This lever turns about a palletising robot's shoulder and pulls the forearm's rod. Datum: shoulder axis, z outward from the robot's mid-plane.

- Reducer: face at z 250, Ø100 spigot, 12 M16 at radius 132, in fours about 60°, 180° and 300°. Ø12 locating pin at radius 102, 60°; grease way at radius 132, 120°. Peak 22.5 kN·m.
- Rod pin: 600 mm out at 169.3°; Ø70 seats; Ø110 flange on the inner side, with four M8 on a 90 mm circle.
- Rod eye: 76 wide, radius 60, centred on z 170. Its shank is 84 wide to 125 mm from the pin. The Ø63 rod leaves at 19.5° to 149.5° and pulls up to 111 kN.
- The lower arm's Ø75 shaft runs here in a 75 × 115 × 40 bearing, from z 186 to 226, with up to 65 kN.
- Ø100 end buffers, centred on z 190, strike with 180 kN: at (246, 8) toward 111.5°, and at (−300, −34) toward 90°.
- The arm's hub ends at z 132, its Ø180 shaft flange at z 148.
- A Ø8 gauge pin comes in through the turret's cheek, from the outer side, at radius 252, 171°.
- 200 a year; brick dust.

Reducer, bearing, fork and two stop lugs meet in one lever, so I sand-cast it in ductile iron. Built up from plate it would be mostly weld.

The rod pulls at z 170, so the pin is held on both sides. The fork's lugs are 28 and 30 mm thick, with an 84 mm gap that leaves 4 mm each side of the eye. The gap opens wide enough for the rod's whole swing, and the seats are bored in line.

The body is a 32 mm plate with a rim, hollowed from the inner side, where the arm's shaft flange needs the room. A boss of 170 mm diameter stands in the hollow and leaves at least 26 mm of iron round the bearing.

At the reducer, friction carries the torque. Twelve screws at 130 kN, with a coefficient of 0.15, hold 12 × 130 × 0.15 × 0.132 = 31 kN·m. Each stop lug is 100 mm wide, as wide as its buffer.

The gauge pin's hole is not right as drawn. The Ø9 tooling hole at (−250, 45) lies 5.7 mm from it, centre to centre, where the two radii alone take 4 + 4.5 = 8.5 mm, so it breaks into the wall that should locate the pin. The tooling hole must move to (−250, 70), 31 mm from the pin and still in the 32 mm plate.

The part in FreeCAD (millimetres):

```python
"""Crank. It rides on the A3 reducer, and holds the bearing of the lower arm's hub shaft."""

import math
import FreeCAD as App
import Part
from FreeCAD import Vector


def polar(radius, angle, about=(0, 0)):
    return (about[0] + radius * math.cos(math.radians(angle)), about[1] + radius * math.sin(math.radians(angle)))


def pos(x, y, z=0):
    return App.Placement(Vector(x, y, z), App.Rotation())


def rot_z(angle):
    return App.Placement(Vector(0, 0, 0), App.Rotation(Vector(0, 0, 1), angle))


def around(circle, count, start=0):
    """Evenly spaced places on a bolt circle."""
    return [pos(*polar(circle / 2, start + 360 * k / count)) for k in range(count)]


def on(frame, pattern):
    return [frame * place for place in pattern]


FLIP = App.Placement(Vector(0, 0, 0), App.Rotation(Vector(1, 0, 0), 180))
DRAFT = 1.2  # degrees; the hollow and the boss in it have 3
STOCK = 4  # left on cast faces that are machined; the one under the rod pin's flange has 2
LEAD_IN = 1  # chamfer on seats, spigots and shaft ends
CUP_SEAT = 0.04  # taken off the bore round an outer ring (P7)
PITCH = {6: 1, 8: 1.25, 16: 2}
TOOLING_HOLE = 9  # holds a casting on the machine table
DOWEL_D, DOWEL_REAMED, DOWEL_DRILLED = 12, 17, 18
GREASE_PORT = (6, 1, 9)  # size, pitch and depth of the thread
ZERO_HOLE_D, ZERO_HOLE_DEPTH = 8, 15  # H7: a gauge pin drops through a pair of them when the axis stands at zero
FOREARM_ANGLE = 1
CRANK_PIN = polar(600, 169.3)  # the rod pin, from the shoulder
PUSH_PLANE = 170
A3_RANGE = (-106, 30)
OVERRUN = 0.5  # degrees past each end of A3, where its buffers are met
ARM_GEAR_OUTPUT = [pos(*polar(132, group + step)) for group in (60, 180, 300) for step in (-18, -6, 6, 18)]
ARM_GEAR_OUTPUT_SCREW = 16
ARM_GEAR_DOWEL = rot_z(60) * pos(102, 0)  # between two spur gears, where an anvil reaches the carrier's back
ARM_GEAR_GREASE = (132, 120)
ARM_GEAR_SPIGOT = 100
A3_ZERO = polar(252, 172)
A3_END_STOPS = (rot_z(6) * pos(-83, -232, 190), rot_z(121.5) * pos(-34, 300, 190))
HUB_BEARING_OD, HUB_BEARING_WIDTH, HUB_BEARING_AT = 115, 40, 186
HUB_BEARING_RELIEF = (108, 3)
KEEPER_SCREWS = around(142, 6, start=30)
SMALL_LAND = 70
EYE_HALF = 38
SIDE_GAP = 4
LUG = 30
LUG_IN, LUG_OUT = EYE_HALF + SIDE_GAP, EYE_HALF + SIDE_GAP + LUG
PIN_FLANGE_D = 110
PIN_FLANGE_SCREWS = around(90, 4, start=45)
ROD_EYE_R = 60
ARM_HUB_FLANGE_R = 156
ARM_HUB_FLANGE_TOP = 250
CRANK_HUB_R, CRANK_RISE, CRANK_END_R = 172, 33, 108
CRANK_BACK, CRANK_PLATE, CRANK_RIM, CRANK_BOSS_R = 138, 210, 20, 85
CRANK_TOOLING = [(-250, 45), polar(168, 75)]


def belt(*circles):
    """The arcs (x, y, r, start, turn) of a belt laid anticlockwise round circles (x, y, r); a negative r is a hollow."""
    sides = []
    for (x0, y0, r0), (x1, y1, r1) in zip(circles, circles[1:] + circles[:1]):
        sides.append(math.degrees(math.atan2(y1 - y0, x1 - x0) - math.acos((r0 - r1) / math.hypot(x1 - x0, y1 - y0))))
    arcs = []
    for (x, y, r), start, end in zip(circles, sides[-1:] + sides[:-1], sides):
        turn = (end - start) % 360
        arcs.append((x, y, r, start, turn if r > 0 else turn - 360))
    return arcs


def prism(outline, z0, z1, edge=0, taper=0):
    """A belt's outline drawn from z0 to z1, with the edge at z1 rounded."""
    height = abs(z1 - z0)
    top = z0 + height
    inset = height * math.tan(math.radians(taper))

    def point(arc, share, z):
        x, y, r, start, turn = arc
        return Vector(*polar(r - inset if z == top else r, start + share * turn, (x, y)), z)

    pairs = list(zip(outline, outline[1:] + outline[:1]))
    faces = []
    for arc, following in pairs:
        x, y, r, start, turn = arc
        side = Part.makeLine(point(arc, 0, z0), point(arc, 0, top))
        faces.append(side.revolve(Vector(x, y, 0), Vector(0, 0, 1 if turn > 0 else -1), abs(turn)))
        corners = [point(arc, 1, z0), point(following, 0, z0), point(following, 0, top), point(arc, 1, top)]
        faces.append(Part.Face(Part.makePolygon(corners + corners[:1])))
    for z in (z0, top):
        edges = []
        for arc, following in pairs:
            edges.append(Part.Arc(point(arc, 0, z), point(arc, 0.5, z), point(arc, 1, z)).toShape())
            edges.append(Part.makeLine(point(arc, 1, z), point(following, 0, z)))
        faces.append(Part.Face(Part.Wire(edges)))
    skin = Part.makeCompound(faces)
    skin.sewShape()
    block = Part.makeSolid(skin)
    if edge:
        block = block.makeFillet(edge, [e for e in block.Edges if abs(e.CenterOfMass.z - top) < 0.001])
    if z1 < z0:
        block = block.mirror(Vector(0, 0, z0), Vector(0, 0, 1))
    return block


def disc(r, z0, z1, taper):
    """A round boss that narrows from z0 to z1."""
    height = abs(z1 - z0)
    return Part.makeCone(r, r - height * math.tan(math.radians(taper)), height, Vector(0, 0, z0), Vector(0, 0, z1 - z0))


def drafted(outline, low, high, edge, parting):
    """A cast body that narrows both ways from its parting."""
    return prism(outline, parting, low, edge, DRAFT).fuse(prism(outline, parting, high, edge, DRAFT))


def turned(*profile):
    """A body of revolution about z through (r, z)."""
    points = [Vector(r, 0, z) for r, z in profile]
    return Part.Face(Part.makePolygon(points + points[:1])).revolve(Vector(0, 0, 0), Vector(0, 0, 1), 360)


def rod(d, z0, z1):
    return Part.makeCylinder(d / 2, z1 - z0, Vector(0, 0, z0))


def put_at(places, tool):
    return [tool.transformed(place.toMatrix()) for place in places]


def drill_point(d):
    return d / 2 / math.tan(math.radians(59))


def drill(places, d, depth):
    """Holes from each place down its z."""
    return put_at(places, turned((0, 1), (d / 2, 1), (d / 2, -depth), (0, -depth - drill_point(d))))


def tap_drill(d, depth, pitch=None):
    """Size and depth of the hole under a thread."""
    pitch = pitch or PITCH[d]
    return round(d - pitch + 0.01, 1), depth + 3 * pitch


def tap(places, d, depth, pitch=None):
    core, deep = tap_drill(d, depth, pitch)
    return put_at(places, turned((0, 1), (d / 2, 1), (d / 2, -depth), (core / 2, -depth), (core / 2, -deep), (0, -deep - drill_point(core))))


def dowel_holes(places):
    return drill(places, DOWEL_D - 0.3, DOWEL_DRILLED) + put_at(places, rod(DOWEL_D, -DOWEL_REAMED, 1))


def nipple_holes(places, depth):
    d, pitch, thread = GREASE_PORT
    return tap(places, d, thread, pitch) + drill(places, d - pitch, depth)


def seat(places, d, depth):
    """Bored seats with a lead-in."""
    return put_at(places, turned((0, 0), (d / 2 + LEAD_IN, 0), (d / 2, -LEAD_IN), (d / 2, -depth), (0, -depth)))


def spot_face(places, d, height=STOCK + 4):
    return put_at(places, rod(d, 0, height))


CRANK_ANVILS = [rot_z(-end - side * OVERRUN - FOREARM_ANGLE) * stop for stop, end, side in zip(A3_END_STOPS, A3_RANGE, (-1, 1))]
TAIL_FACE = pos(*CRANK_PIN, PUSH_PLANE - LUG_OUT + 2) * FLIP  # under the rod pin's flange, looking inward


def machine_pin_seat(face, depth):
    return (spot_face([face], PIN_FLANGE_D + 4)
            + seat([face], SMALL_LAND, depth)
            + tap(on(face, PIN_FLANGE_SCREWS), 8, LUG + 2))


def crank_hub(inset=0):
    return [(0, y, CRANK_HUB_R - inset) for y in (0, CRANK_RISE)]


def crank_outline():
    return belt(*crank_hub(), (*CRANK_PIN, CRANK_END_R), (-290, -100, -85))


def crank_skin():
    skin = drafted(crank_outline(), CRANK_BACK, PUSH_PLANE + LUG_OUT, 8, PUSH_PLANE)
    anvils = (belt((8, -42, 8), (28, -42, 8), (110, 80, 8), (8, 100, 8)),
              belt((8, -48, 8), (28, -48, 8), (28, 48, 8), (8, 48, 8)))
    for place, outline in zip(CRANK_ANVILS, anvils):
        anvil = drafted(outline, -50, 50, 3, PUSH_PLANE - place.Base.z)
        skin = skin.fuse(anvil.transformed(place.toMatrix()))
    pocket = belt(*crank_hub(CRANK_RIM), (-452, 40, 22), (-290, -100, -85 - CRANK_RIM))
    skin = skin.cut(prism(pocket, CRANK_BACK - 1, CRANK_PLATE, 8, 3))
    skin = skin.fuse(disc(CRANK_BOSS_R, CRANK_PLATE + 2, HUB_BEARING_AT - STOCK, 3))
    skin = skin.fuse(prism(belt((*CRANK_PIN, CRANK_END_R - 12), (-540, 72, 56)), PUSH_PLANE, PUSH_PLANE - LUG_OUT, 6, DRAFT))
    skin = skin.fuse(disc(ARM_HUB_FLANGE_R, PUSH_PLANE + LUG_OUT - 2, ARM_HUB_FLANGE_TOP + STOCK, DRAFT))
    return skin.removeSplitter()


def crank_gap():
    reach = [(*polar(r, angle, CRANK_PIN), size) for r, angle, size in ((400, 15, 42), (250, 85, 50), (170, 168, 55))]
    return drafted(belt((*CRANK_PIN, ROD_EYE_R + 15), *reach), PUSH_PLANE - LUG_IN, PUSH_PLANE + LUG_IN, 4, PUSH_PLANE)


CRANK_FLANGE = pos(0, 0, ARM_HUB_FLANGE_TOP)
CRANK_NIPPLE = pos(*polar(*ARM_GEAR_GREASE), CRANK_PLATE) * FLIP
CRANK_ZERO = rot_z(-FOREARM_ANGLE) * pos(*A3_ZERO, PUSH_PLANE + LUG_OUT)
CRANK_SEAT = pos(0, 0, HUB_BEARING_AT) * FLIP

cuts = [crank_gap()]
cuts += spot_face([CRANK_FLANGE], 2 * ARM_HUB_FLANGE_R + 10)
cuts += seat([CRANK_FLANGE], ARM_GEAR_SPIGOT, ARM_HUB_FLANGE_TOP - CRANK_PLATE + 1)
cuts += nipple_holes([CRANK_NIPPLE], 45)
cuts += drill([CRANK_ZERO], ZERO_HOLE_D, ZERO_HOLE_DEPTH)
cuts += spot_face([CRANK_SEAT], 2 * CRANK_BOSS_R + 4)
cuts += seat([CRANK_SEAT], HUB_BEARING_OD - CUP_SEAT, HUB_BEARING_WIDTH)
cuts += put_at([CRANK_SEAT], rod(HUB_BEARING_RELIEF[0], -HUB_BEARING_WIDTH - HUB_BEARING_RELIEF[1], 0))
cuts += tap(on(CRANK_SEAT, KEEPER_SCREWS), 6, 14)
cuts += tap(on(CRANK_FLANGE, ARM_GEAR_OUTPUT), ARM_GEAR_OUTPUT_SCREW, 45)
cuts += dowel_holes([CRANK_FLANGE * ARM_GEAR_DOWEL])
cuts += machine_pin_seat(TAIL_FACE, 2 * LUG_OUT)
cuts += drill([pos(*at, PUSH_PLANE + LUG_OUT) for at in CRANK_TOOLING], TOOLING_HOLE, 40)

crank = crank_skin()
for tool in cuts:
    crank = crank.cut(tool)

result = crank.removeSplitter()
Part.show(result)
```
